On the lid of an outdoor connector turns a locking ring, and this piece keeps the ring on and gives it a bearing. The lid offers a round spigot 67.2 mm across that stands 6.8 mm above its plate. Around it, the ring has an inner flange 2.7 mm thick with a 72 mm bore; the flange must keep 0.3 mm of end play over a wall on the lid that stops 3 mm short of the spigot's end. In front of the flange, the ring is recessed to 90.6 mm across. A user lifting the lid by the ring pulls on this piece with up to 50 N. It must never come off or jam the ring, and it shows the red voltage colour.

The cap is permanent, so it is welded to the lid and moulded in the same glass-filled PA6 V0, coloured red, in a two-plate mould.

A disc 90 mm across and 2.5 mm thick fills the ring's recess with 0.3 mm to spare all round and holds the flange. Its outer edge is rounded.

Behind the disc stands a journal 71.4 mm across, on which the 72 mm bore turns with 0.3 mm of radial play. It ends 1 mm short of the lid's plate, so the disc's inner face settles level with the spigot's end and sets the ring's end play.

The weld socket lies inside the journal. As moulded, it has a land 0.3 mm tight and 2.6 mm long that the horn melts into the space round the spigot's nose. The journal's wall, about 2 mm, stands between melt and ring, so the ring stays free.

The part in build123d (millimetres):

```python
"""Lid cap. Shuts the ring in on the lid. Origin on the inner face."""

from math import radians, tan
from build123d import *

DRAFT = 0.5
WALL = 3
MOUTH_Z = 65
WELD_TIGHT, WELD_L, WELD_PLAY, NOSE_L, NOSE_ANGLE = 0.3, 2.6, 0.02, 2, 22.5
GASKET_T = 5
DRAW = 1.5
LID_Z = MOUTH_Z + GASKET_T - DRAW
JOURNAL_R = 35.7
CAP_LAP_R = 33.6
CAP_R, CAP_Z, CAP_T = 45, 78.3, 2.5
SUB = Mode.SUBTRACT


def turned(*profile, angle=360):
    """A profile of (r, z) revolved about Z."""
    with BuildPart() as body:
        with BuildSketch(Plane.XZ):
            Polygon(*profile, align=None)
        revolve(axis=Axis.Z, revolution_arc=angle)
    return body.part


def rounded(body, z, radius):
    """The body with its edges at height z rounded."""
    return body.fillet(radius, body.edges().filter_by(lambda e: e.bounding_box().size.Z < 0.01 and abs(e.center().Z - z) < 0.01))


def cone(r, z0, z1, draft=DRAFT, edge=0):
    """A round of radius r at z0 that narrows toward z1, where its edge may be rounded."""
    body = turned((0, z0), (r, z0), (r - abs(z1 - z0) * tan(radians(draft)), z1), (0, z1))
    return rounded(body, z1, edge) if edge else body


def weld_lap(outline, z0, z1, play=0, land=False):
    """A shear weld's spigot. With play it is the socket as welded; with land, as moulded."""
    length, inset, draft = (WELD_L, WELD_TIGHT + play, 1) if land else (NOSE_L, 0, NOSE_ANGLE)
    step = z1 - length
    return outline(play, z0, step, 1) + outline(play - inset - (step - z0) * tan(radians(1)), step, z1, draft)


def cap_lap(out, z0, z1, draft):
    return cone(CAP_LAP_R + out, z0, z1, draft)


as_moulded = False

floor = LID_Z + WALL - CAP_Z
with BuildPart() as cap:
    # the ring runs on the outside of the journal; the weld lies inside it, where no melt reaches the ring
    add(cone(JOURNAL_R, 0, floor + 1))
    add(weld_lap(cap_lap, floor, 0, WELD_PLAY, as_moulded), mode=SUB)
    add(cone(CAP_R, 0, CAP_T, 2, 0.8))

result = cap.part
```
